- Outer wall of a crawler's steel side frame, which carries its decks; 200 a year. Mud and stones.
- Datum: x rearward, z up from the ground, mm.
- Five roller axles at z 142.5, x -398, -130, 138, 406, 674; rear idler axle at (885, 179). Each is held by an M16 bolt through this wall, in a saddle 70 wide that reaches from 15 below the axle to 40 above.
- Top deck's upper face runs from (-890, 338) to (265, 558), then drops at 74°, through a radius of 110, to a shelf at z 312 that ends at x 940.
- Two guide rails inside, x -916 to -500, between z 177 and 291.
- A bulkhead inside, welded to this wall, x -134 to -114, z 240 to 462. The tensioner pushes on it at z 296.
- A grease valve, hexagon 22, is reached through the wall at about (-152, 374). A cover of 150 x 120 with two M6 screws 132 apart, parallel to the deck and centred on (-186, 372), closes that place.
- The belt's lower run lies at z 64.
- Loads: 10 kN at any roller, 21 kN at the rear idler, 28 kN lengthways from the tensioner.

This wall ties the axles, rails and decks together in one plane, so I cut it flat by laser, with every hole but the cover's two in the same cut, from 10 mm S355, which welds well to decks and rails.

The outline follows the decks along the top. The nose stands at x -918 from z 170 to 305, which backs both rails over their full length. The bottom edge is at z 105: it covers the saddles' legs, which end at 127.5, and stays 41 above the belt.

Behind the step the wall is only 207 high. Less a bolt hole of 17.5, the tensioner's 28 kN gives 28,000 / 1,895 = 15 MPa of direct stress. The push comes in 87.5 above the middle of that height, so bending adds 28,000 x 87.5 / 71,400 = 34 MPa: 49 from the tensioner. The rear idler's 21 kN and the last roller's 10 kN bend this stretch too, most at the axle hole at x 406, which lies 479 and 268 ahead of them. Taken straight up, without the shelf's help and with the hole off the modulus, they add (21,000 x 479 + 10,000 x 268) / 59,800 = 213 MPa: at most 262 in all, against a yield of 355. The 10 mm also gives the cover's M6 screws a full thread without nuts, in holes drilled 5 and tapped.

Axle holes are 17.5 for M16, since the saddles locate the axles. The valve's window is 106 x 84 with corners of 15. It lies wholly under the cover and leaves 19 mm from the valve's line to its rear end, and 18 to the bulkhead, enough for a socket. Its rear end runs up to 5 past the bulkhead's front face, so the weld on that face is left out from z 341 to 382.

The part in FreeCAD (millimetres):

```python
"""Outer plate, drawn flat in the side view: x is the brief's x, y is the brief's z, and the thickness runs along z."""

import math
import FreeCAD as App
import Part
from FreeCAD import Vector

TREAD = 40
LAND = 24
REAR_R, ROLLER_R = 115, 80
REAR_X = 885
ROLLER_SINK = 1.5  # the rollers press into the rubber lands
REAR_Z, ROLLER_Z = (TREAD + LAND + r for r in (REAR_R, ROLLER_R - ROLLER_SINK))
ROLLERS, ROLLER_PITCH, SECOND_ROLLER = 5, 268, -130  # 3.2 links apart, so that they meet the belt's cores one after another
ROLLER_XS = [SECOND_ROLLER + (k - 1) * ROLLER_PITCH for k in range(ROLLERS)]
SIDE_T = 10
NOSE, PEAK = (-890, 338), (265, 558)
NOSE_X, NOSE_TOP, NOSE_LOW, CHIN_X, SKIRT_Z = -918, 305, 170, -850, 105
TAIL_X, TAIL_CUT = 940, 25
SHELF_Z, STEP_ANGLE, STEP_R = 312, 74, 110
SLOPE = math.degrees(math.atan2(PEAK[1] - NOSE[1], PEAK[0] - NOSE[0]))
STEP_FOOT = (PEAK[0] + (PEAK[1] - SHELF_Z) / math.tan(math.radians(STEP_ANGLE)), SHELF_Z)
DATA_X = -186
DATA_Z = 372
DATA_SCREWS = 132
ACCESS_L, ACCESS_H = 106, 84  # the valve's window, behind the cover
WHEEL_BOLT_HOLE = 17.5


def polar(radius, angle, centre=(0, 0)):
    return (centre[0] + radius * math.cos(math.radians(angle)), centre[1] + radius * math.sin(math.radians(angle)))


def step_points():
    """The step down to the shelf: its top, and the start, middle and end of its curve."""
    centre = (STEP_FOOT[0] + STEP_R * math.tan(math.radians(STEP_ANGLE / 2)), SHELF_Z + STEP_R)
    return [PEAK] + [polar(STEP_R, 270 - STEP_ANGLE * part, centre) for part in (1, 0.5, 0)]


def side_outline():
    top, start, middle, end = step_points()
    points = [end, (TAIL_X, SHELF_Z), (TAIL_X, SKIRT_Z + TAIL_CUT), (TAIL_X - TAIL_CUT, SKIRT_Z), (CHIN_X, SKIRT_Z), (NOSE_X, NOSE_LOW), (NOSE_X, NOSE_TOP), NOSE, top, start]
    lines = Part.makePolygon([Vector(x, y, 0) for x, y in points])
    curve = Part.Arc(*[Vector(x, y, 0) for x, y in (start, middle, end)]).toShape()
    return Part.Face(Part.Wire(lines.Edges + [curve]))


DATA_PLACE = App.Placement(Vector(DATA_X, DATA_Z, 0), App.Rotation(Vector(0, 0, 1), SLOPE))


def data_screws():
    return [polar(way * DATA_SCREWS / 2, SLOPE, (DATA_X, DATA_Z)) for way in (-1, 1)]


plate = side_outline().extrude(Vector(0, 0, SIDE_T))

wheel_bolts = [(x, ROLLER_Z) for x in ROLLER_XS] + [(REAR_X, REAR_Z)]
cuts = [Part.makeCylinder(WHEEL_BOLT_HOLE / 2, SIDE_T, Vector(x, y, 0)) for x, y in wheel_bolts]

window = Part.makeBox(ACCESS_L, ACCESS_H, SIDE_T, Vector(-ACCESS_L / 2, -ACCESS_H / 2, 0))
window = window.makeFillet(15, [e for e in window.Edges if abs(e.Length - SIDE_T) < 0.001])
cuts.append(window.transformed(DATA_PLACE.toMatrix()))

cuts += [Part.makeCylinder(3, SIDE_T, Vector(x, y, 0)) for x, y in data_screws()]  # M6 thread, drawn at its full size: drill 5 and tap

result = plate.cut(cuts)
Part.show(result)
```
